Under a deck window of 76 x 138 mm, a lift's motor has to be kept dry from stray drops of dilute acid and ammonia by something that is drawn out to the front for cleaning, without any screw coming loose in the machine. From the lift's axis, which is the window's middle, and the tops of two posts with M4 threads, the posts are 10 across flats and stand 40 to each side and 60 to the rear; between them a screw support, 35 wide from 47 to the rear and 60 wide from 55, rises past the posts' tops, and the lift's lowest moving parts stop 15 above these, or 19 straight over the posts. Anything further back than 46 is caught elsewhere, and 120 are needed a year.

PP stands the acid and ammonia, and a tray milled from one piece has no seam to leak. It is faced on both sides so that it stays flat.

The tray is 96 wide and reaches 74 to the front, so its pocket extends 8 past the window at each side and 3 in front. At 12 high it stays 3 under the moving parts. A floor of 3 and rims of 2 leave a pocket 9 deep, which holds 92 x 116.5 x 9, about 96 ml. The pocket ends 44.5 to the rear, 1.5 short of the 46 that the tray has to cover: from a flat rear rim, drops there could run off behind, towards the motor. So the pocket's top edge has a bevel of 1.5 x 1.5, which reaches back to 46 and lets them run into the pocket. It goes all round, in one pass of the cutter, and leaves 0.5 of each rim flat.

The rear edge stops 0.5 in front of the screw support. Two ears, 16 wide, go on past it with 2 to spare at each side and lie on the posts. They carry the whole tray, but even full it weighs only about 1.4 N.

Each ear has a slot 5 wide, open to the rear. With its M4 thumb screws slackened, the tray slides out forward and the screws stay in their posts. Their heads, 3.5 high, end 15.5 above the posts, where 19 are free.

The model, in CadQuery:

```python
"""Drip tray."""

import cadquery as cq


def row(count, pitch, middle=0):
    return [middle + (k - (count - 1) / 2) * pitch for k in range(count)]


SUPPORT_H = 43
SEAM = 0.5  # between the rear edge and the screw support
COMB_L = 134
SPINE_Y = 90
DRIP_W, DRIP_H, DRIP_DEEP, DRIP_RIM, DRIP_R, DRIP_EAR = 96, 12, 9, 2, 6, 16
DRIP_FRONT, DRIP_BACK = -COMB_L / 2 - 7, SPINE_Y - SUPPORT_H - SEAM
DRIP_BOLTS = [(x, 60) for x in row(2, DRIP_W - DRIP_EAR)]
DRIP_SLOT = 5  # open to the rear: with its screws slackened, the tray is drawn out to the front
DRIP_BEVEL = 1.5  # drops on the rear rim run into the pocket from as far back as 46


def both_halves(points):
    """The outline whose right half, from the bottom up, is given."""
    return [*points, *((-x, y) for x, y in reversed(points))]


def plain_drip_tray():
    half, ear = DRIP_W / 2, DRIP_BOLTS[0][1] + DRIP_EAR / 2
    tray = (
        cq.Workplane("XY")
        .polyline(both_halves([(half, DRIP_FRONT), (half, ear), (half - DRIP_EAR, ear), (half - DRIP_EAR, DRIP_BACK)]))
        .close()
        .extrude(DRIP_H)
        .edges("|Z")
        .fillet(DRIP_R)
    )
    pocket = (
        cq.Workplane("XY", origin=(0, (DRIP_FRONT + DRIP_BACK) / 2, DRIP_H - DRIP_DEEP))
        .rect(DRIP_W - 2 * DRIP_RIM, DRIP_BACK - DRIP_FRONT - 2 * DRIP_RIM)
        .extrude(DRIP_DEEP)
        .edges("|Z")
        .fillet(DRIP_R)
    )
    rear_edge = cq.NearestToPointSelector((0, DRIP_BACK - DRIP_RIM, DRIP_H))
    return tray.cut(pocket).edges(rear_edge).chamfer(DRIP_BEVEL)  # it follows the rounded corners, and so goes all round


slots = (
    cq.Workplane("XY")
    .pushPoints([(x, y + DRIP_EAR / 2) for x, y in DRIP_BOLTS])
    .slot2D(DRIP_EAR + DRIP_SLOT, DRIP_SLOT, 90)
    .extrude(DRIP_H)
)

result = plain_drip_tray().cut(slots)
```
